A robot servo needs a bracket that joins its case to an arm plate. Distances run back from the output axis.

- Case: 40 mm between front and rear faces, 20 mm wide, end wall at 30 mm.
- Rear face: four 1.7 mm screws at 13 and 28 mm, 7.5 mm each side of centre.
- Front face: three 1.7 mm screws, at 27 mm on centre and at 20 mm, 7 mm each side.
- Arm plate: no further than 42 mm back; four M2.5 screws on a 14 mm circle, at 45 degrees to the output axis. Nuts 2 mm high go on the inside.
- The same face also bolts to another bracket's web: four 3 mm holes, 8 mm apart across the case and 24 mm apart along the output axis.
- A 20 mm disc turns round the axis over each face, 4 mm off the front face and 3 mm off the rear.
- Another bracket swings past the sides, so stay within 10.5 mm of the centre plane.
- Load: 20.7 N, 100 mm ahead of the axis, turning about it.
- Dry indoor use; 50,000 a year.

The load's moment at the arm plate is 20.7 N × 137 mm = 2.84 N m, and it twists the web between the bolts and the two legs. I choose a U of 2 mm 5052-H32, stamped and bent in a progressive die. If the legs share equally, the web sees 3 × 1420 / (14 × 2²) = 76 MPa across the 14 mm left between its outer holes. Shear yield is about 110 MPa; 1.5 mm sheet would reach 135.

The web's outer face is 37 mm behind the axis, which leaves 5 mm inside for nuts and screw ends. The U is 40.2 mm wide inside, so it slides over the case, and the front screws spring that leg down. The front holes are 2.2 mm against 2.0 at the rear, to take up scatter in the bends. Both legs stop at least 10 mm from the axis. At the front that is only level with the disc's rim, but the discs turn 1.8 mm clear of the front leg's outer face and 1 mm clear of the rear leg's. Bends have a 2 mm inside radius, and the outer edges are rounded to 0.3 mm.

The model, in CadQuery:

```python
"""Fixed bracket.

The outside of the web lies on z = 0, and z runs toward the output axis, which is at z = 37; the rear leg is at -y.
"""

import math
import cadquery as cq

case_height = 40
rear_square, rear_square_x = 15, -20.5
rear_holes = [(rear_square_x + i * rear_square / 2, j * rear_square / 2) for i in (-1, 1) for j in (-1, 1)]
hole_circle = 14
front_circle_x = -20
front_holes = [(front_circle_x - hole_circle / 2, 0), (front_circle_x, -hole_circle / 2), (front_circle_x, hole_circle / 2)]
sheet, bracket_width = 2, 20
bend_r = sheet  # the tightest bend that the alloy bears
edge_r = 0.3  # the outer edges are rolled by the die and tumbled
fixed_web_x, fixed_leg_end, fixed_leg_r = -37, -10.3, 2
fixed_span = case_height + 0.2  # slides over the case; the front screws spring its leg down
rear_hole_d, front_hole_d = 2, 2.2  # the front holes also take up the scatter of the bends
window_d = 8
disc_hole_d = 2.7
web_hole_d, web_hole_grid = 3, (8, 24)
web_circle_turn = 45  # as the arm plate's screws stand


def polar(r, degrees):
    return r * math.cos(math.radians(degrees)), r * math.sin(math.radians(degrees))


def web_holes():
    """(x, y, diameter) in the web: a window, four holes for the arm plate's screws, and four to bolt it to another bracket's web."""
    return [(0, 0, window_d), *[(*polar(hole_circle / 2, web_circle_turn + a), disc_hole_d) for a in range(0, 360, 90)],
            *[(i * web_hole_grid[0] / 2, j * web_hole_grid[1] / 2, web_hole_d) for i in (-1, 1) for j in (-1, 1)]]


# Legs: length, end radius, holes
rear_leg = (fixed_leg_end - fixed_web_x, fixed_leg_r,
            [(0, rear_square_x - fixed_web_x, window_d), *[(y, x - fixed_web_x, rear_hole_d) for x, y in rear_holes]])
front_leg = (front_circle_x + bracket_width / 2 - fixed_web_x, bracket_width / 2,
             [(0, front_circle_x - fixed_web_x, window_d), *[(y, x - fixed_web_x, front_hole_d) for x, y in front_holes]])
span = fixed_span

root = sheet + bend_r
flat = span / 2 - bend_r
outer_y, outer_z = polar(root, -45)
inner_y, inner_z = polar(bend_r, -45)

# Web and bends
part = (
    cq.Workplane("YZ")
    .moveTo(-flat, 0)
    .lineTo(flat, 0)
    .threePointArc((flat + outer_y, root + outer_z), (span / 2 + sheet, root))
    .lineTo(span / 2, root)
    .threePointArc((flat + inner_y, root + inner_z), (flat, sheet))
    .lineTo(-flat, sheet)
    .threePointArc((-flat - inner_y, root + inner_z), (-span / 2, root))
    .lineTo(-span / 2 - sheet, root)
    .threePointArc((-flat - outer_y, root + outer_z), (-flat, 0))
    .close()
    .extrude(bracket_width / 2, both=True)
)

for (length, end_r, holes), y in ((rear_leg, -span / 2), (front_leg, span / 2 + sheet)):
    plane = cq.Plane(origin=(0, y, 0), xDir=(1, 0, 0), normal=(0, -1, 0))
    if end_r < bracket_width / 2:
        blank = (
            cq.Workplane(plane)
            .center(0, (root + length) / 2)
            .rect(bracket_width, length - root)
            .extrude(sheet)
            .edges("|Y and >Z")
            .fillet(end_r)
        )
    else:
        blank = (
            cq.Workplane(plane)
            .moveTo(-bracket_width / 2, root)
            .lineTo(bracket_width / 2, root)
            .lineTo(bracket_width / 2, length - end_r)
            .threePointArc((0, length), (-bracket_width / 2, length - end_r))
            .close()
            .extrude(sheet)
        )
    for u, v, d in holes:
        blank = blank.cut(cq.Workplane(plane).moveTo(u, v).circle(d / 2).extrude(sheet))
    part = part.union(blank)

for x, y, d in web_holes():
    part = part.cut(cq.Workplane("XY").moveTo(x, y).circle(d / 2).extrude(sheet))


def is_rounded(edge):
    """Whether an edge bounds the outside of the U, at its outline or at a window."""
    ends = (edge.startPoint(), edge.endPoint())
    if not all(abs(p.y) > span / 2 + sheet - 1e-6 or p.z < 1e-6 for p in ends):
        return False
    if edge.geomType() == "LINE":
        center = edge.Center()
        bend_line = abs(center.x) < 1e-6 and center.z < root + 1e-6
        return not bend_line
    return not (edge.IsClosed() and edge.radius() < window_d / 2 - 1e-6)


# The outline and the windows are rounded on the outside of the U
result = part.edges().filter(is_rounded).fillet(edge_r)
```
